This cover closes the rear of a robot's elbow gearbox, oil inside and coolant outside, and holds one bearing of an idler shaft that pushes sideways with up to 16 kN; 1,000 are needed a year. From the output axis (y left, z up), the housing's flat joint wraps circles (y, z, radius) of 0, 0, 156; 56, −134, 66; 160, −128, 80; 274, −96, 62 and 244, −28, 84 mm, with nine M6 threads and two 8 mm dowels 8 mm inside its edge, and a wheel turns 5 mm in front of it. Behind the joint come a 64 mm bearing bush, 156 mm out at 28° below y, then 0.2 mm down square to that line, its 90 mm collar seated at 28.8 mm with four M5 screws on 77 mm; a 60 mm tube on the axis with its 80 × 8 mm lip seal; and a cap at 30 mm with four M6 screws on 202 mm.

The shape is wide, domed and the same 1,000 times a year, which suits a gravity die. A356 has the strength, and only the joint, the cap's seat, bores and holes are machined, with 2 mm of stock on the joint and on the seat. Left as cast, the seat couldn't be relied on to keep coolant out: a casting this wide is easily 0.3 mm out of flat, and the cap's 0.8 mm gasket is squeezed by only 0.15 mm. So the seat is faced at 30 mm over a circle of 220 mm.

Because the cover places a bearing, it must not float on a gasket. It seats metal to metal with sealant, and the two dowels fix its position. The flange is 12 mm thick and the dome 7 mm, with 3° of draft.

The 16 kN goes into a boss 100 mm across, which leaves 18 mm of metal round the bush. The boss reaches down to the joint plane, still 5 mm from the wheel, and four ribs run from it to stiffen it. All four tie it to the rim; the left one is drawn to 178 mm from the bush's axis, because at 168 mm it would stop 1 to 3 mm short of the wall. Outside, a hump rises 6 mm above the dome, so that the collar sits in a recess. A second boss on the output axis gives depth for the lip seal, and four small ones take the cap's screws.

The model, in FreeCAD:

```python
"""Gear cover. The origin lies on the output axis, in the plane of the joint; x points right (the brief's -y), y up (the brief's z) and z to the rear, out of the gearbox.
The housing's points, such as GEAR_CASE, are measured from the elbow's axis, 200 below the output axis."""

import math
import FreeCAD as App
import Part
from FreeCAD import Vector

X, Y, Z = Vector(1, 0, 0), Vector(0, 1, 0), Vector(0, 0, 1)
TUBE_OFFSET = 200
DIE_STOCK = 2  # on machined faces of gravity die castings
LEAD = 0.8  # lead-in chamfer
CLEARANCE = {6: 6.6}
PITCH = {5: 0.8, 6: 1}
SHIM_T = 0.46  # nominal; the fitter picks the thickness that preloads the pair of bearings
STAGE_4B = (3, 13, 91, 0.4)
THROW = 0.2
BUSH_D = 64
COLLAR_D = 90
COLLAR_T = 6
COLLAR_BACK = 12
COLLAR_CIRCLE = 77


def centres(stage):
    return stage[0] * (stage[1] + stage[2]) / 2


def polar(r, angle, u=X, v=Y):
    return (u * math.cos(math.radians(angle)) + v * math.sin(math.radians(angle))) * r


CASE_JOINT = -226
COVER_BACK = -256
CAP_R = 92
IDLER_4_ANGLE = -28
GEAR_CASE = [(0, TUBE_OFFSET, 156), (56, 66, 66), (160, 72, 80), (274, 104, 62), (244, 172, 84)]  # circles (y, z, radius) that its outline wraps


def ring(d, count, at=Vector(0, 0, 0), first=0):
    """Evenly spaced points on a pitch circle."""
    return [at + polar(d / 2, first + 360 * k / count) for k in range(count)]


def wraps(circles):
    """Where a belt meets each circle (u, v, radius), listed anticlockwise, and how far round it goes."""
    normals = [math.degrees(math.atan2(b[1] - a[1], b[0] - a[0]) - math.acos((a[2] - b[2]) / math.dist(a[:2], b[:2])))
               for a, b in zip(circles, [*circles[1:], circles[0]])]
    return [(start, (end - start) % 360) for start, end in zip([normals[-1], *normals], normals)]


def belt(circles, z, grow=0):
    """A closed wire like a belt round circles."""
    bends = [[Vector(u, v, z) + polar(r + grow, start + sweep * k / 2) for k in range(3)]
             for (u, v, r), (start, sweep) in zip(circles, wraps(circles))]
    edges = []
    for bend, following in zip(bends, [*bends[1:], bends[0]]):
        edges.append(Part.Arc(*bend).toShape())
        edges.append(Part.LineSegment(bend[-1], following[0]).toShape())
    return Part.Wire(edges)


def rounded(solid, radius, z):
    """Rounds the edges of the end that lies at z."""
    return solid.makeFillet(radius, [e for e in solid.Edges if abs(e.CenterOfMass.z - z) < 0.01])


def pad(circles, z0, z1, far, draft, inset=0):
    """A belt's outline drawn out from z0 to z1, with draft, and the edges of its far end rounded."""
    taper = abs(z1 - z0) * math.tan(math.radians(draft))
    lump = Part.makeLoft([belt(circles, z0, -inset), belt(circles, z1, -inset - taper)], True, True)
    return rounded(lump, far, z1)


def seat(floor, way, d, wall):
    """The cutter for a bore d from its floor, with a lead-in at its mouth."""
    r = d / 2
    bore = Part.makeCylinder(r, wall, floor, way)
    return bore.fuse(Part.makeCone(r, r + LEAD + 0.5, LEAD + 0.5, floor + way * (wall - LEAD), way))


def tapped(points, d, length, grip):
    """Cutters for the threads of socket screws, down from points."""
    depth = math.ceil(length - grip + 1.5 * PITCH[d])
    core, deep = round(d - PITCH[d] + 0.01, 1), depth + 2 * PITCH[d]
    return [Part.makeCylinder(d / 2, depth + 0.5, p - Z * depth).fuse(Part.makeCylinder(core / 2, deep, p - Z * deep)) for p in points]


def on_flange(k, angle):
    """A point 8 inside the outline, at an angle on one of the case's circles."""
    y, z, r = GEAR_CASE[k]
    return Vector(-y, z - TUBE_OFFSET, 0) + polar(r - 8, angle, X * -1, Y)


IDLER_BEARING_T = 16.25
WASHER_M5_T = 1
GEAR_COVER_SCREWS = [on_flange(k, a) for k, angles in enumerate(((72, 112, 152, 205), (245,), (275,), (320,), (25, 68))) for a in angles]
GEAR_COVER_PINS = [on_flange(k, a) for k, a in ((0, 180), (3, 355))]
IDLER_4_SHOULDERS = (-227, -157)
LID = CASE_JOINT - COVER_BACK
SHIM_FLOOR_4 = CASE_JOINT - IDLER_4_SHOULDERS[0] + IDLER_BEARING_T + COLLAR_BACK - SHIM_T  # under the collar
IDLER_ON_LID = polar(centres(STAGE_4B), IDLER_4_ANGLE, X * -1, Y)
BOSS_D = BUSH_D + 36
LID_PAD = LID + 6
CAP_SCREWS = ring(2 * CAP_R + 18, 4, Z * LID, 45)

CIRCLES = [(-y, z - TUBE_OFFSET, r) for y, z, r in GEAR_CASE[::-1]]  # what the outline wraps
FLANGE, MARGIN, WALL, EDGE = 12, 17, 7, 12  # the crown stands in from the flange by the margin

# the outside
skin = pad(CIRCLES, -DIE_STOCK, FLANGE, 1.5, 2)
crown = pad(CIRCLES, FLANGE - 1, LID, EDGE, 3, MARGIN)
hump = pad([(-160, 16, 34), (-186, -110, 34), (-124, -136, 38), (-130, -80, 36)], LID - 2, LID_PAD, 5, 3)
skin = skin.fuse(crown).removeSplitter().fuse(hump).removeSplitter()

# the inside, less its bosses and ribs
room = pad(CIRCLES, -DIE_STOCK - 1, LID - WALL, max(EDGE - WALL, 2), 3, MARGIN + WALL - 0.6)
bosses = [(IDLER_ON_LID.x, IDLER_ON_LID.y, BOSS_D, -DIE_STOCK), (0, 0, 96, 14), *[(p.x, p.y, 18, 6) for p in CAP_SCREWS]]  # (x, y, diameter, z of its face)
for x, y, d, z in bosses:
    room = room.cut(rounded(Part.makeCone(d / 2, d / 2 + 2, LID - z, Vector(x, y, z)), 2, z))
for angle, reach in ((112, 152), (190, 178), (270, 114), (335, 172)):  # ribs from the bush's boss, each to an angle and a radius
    a, b = (IDLER_ON_LID + polar(r, angle) for r in (BOSS_D / 2, reach))
    room = room.cut(pad([(a.x, a.y, 7), (b.x, b.y, 7)], LID, 3, 2, 3))

cover = skin.cut(room).removeSplitter()

# The bore for the idler's bush; at the middle of its setting the bush's throw points across the line of centres.
throw_angle = IDLER_4_ANGLE + 90
centre = IDLER_ON_LID + Z * SHIM_FLOOR_4 - polar(THROW, throw_angle, X * -1, Y)
collar_screws = ring(COLLAR_CIRCLE, 4, centre, 180 - throw_angle + 45)

cuts = [
    Part.makeBox(520, 390, 5, Vector(-90 - 520 / 2, -25 - 390 / 2, -5)),  # joint
    seat(centre + Z, Z * -1, BUSH_D, SHIM_FLOOR_4 + 1),  # eccentric seat
    seat(centre, Z, COLLAR_D + 1, LID_PAD - SHIM_FLOOR_4),  # collar recess
    seat(centre - Z * 1.5, Z, BUSH_D + 0.2, 1.5),  # lead-in
    *tapped(collar_screws, 5, 20, SHIM_T + COLLAR_T + WASHER_M5_T),
    seat(Z * (LID - 8), Z, 80, 8),  # seal seat
    seat(Z * 13, Z, 66, LID - 21),  # tube bore
    *[Part.makeCylinder(CLEARANCE[6] / 2, FLANGE + 1, p - Z * 0.5) for p in GEAR_COVER_SCREWS],
    *[Part.makeCylinder(8 / 2, 14 + 0.5, p - Z * 0.5) for p in GEAR_COVER_PINS],
    *tapped(CAP_SCREWS, 6, 20, 8),
]
for cutter in cuts:
    cover = cover.cut(cutter)

result = cover.removeSplitter()
Part.show(result)
```
